- Two angular contact bearings, 12 × 28 × 8, stand 3 mm apart on a 12.01 mm shaft. This piece keeps their inner rings apart.
- The inner rings are 16.8 mm across outside.
- A second ring, bore 24 mm, keeps the outer rings apart and stands still.
- The difference in length between the two rings decides the bearings' preload.
- A screw clamps the inner rings and this piece with about 4.4 kN.
- Turns at 375 rpm in oil and grease.
- 400 a year.

Preload rules this piece: a few microns between the two spacers change it. So after turning from bar, the inner and the outer one are ground to length together, and any error in the 3 mm is the same in both.

It is 16 mm outside. That stays within the 16.8 mm inner rings and leaves 4 mm all round to the still outer spacer, so oil can pass. The bore of 12.1 mm slips over the shaft; only the end faces have to locate.

Each has 60 mm² inside its 0.3 mm chamfers, so 4.4 kN presses with about 74 MPa. C45 carries that unhardened, and the spacer shortens too little to upset the setting.

CAD program (CadQuery, mm):

```python
"""Inner spacer."""

import cadquery as cq

LEAD = 0.3  # lead-in chamfer
BEVEL_BEARING = (12, 28, 8)
SPACER_L = 3
INNER_SPACER_D = 16


result = (
    cq.Workplane("XY")
    .circle(INNER_SPACER_D / 2)
    .circle((BEVEL_BEARING[0] + 0.1) / 2)
    .extrude(SPACER_L)
    .edges("%CIRCLE")
    .chamfer(LEAD)
)
```
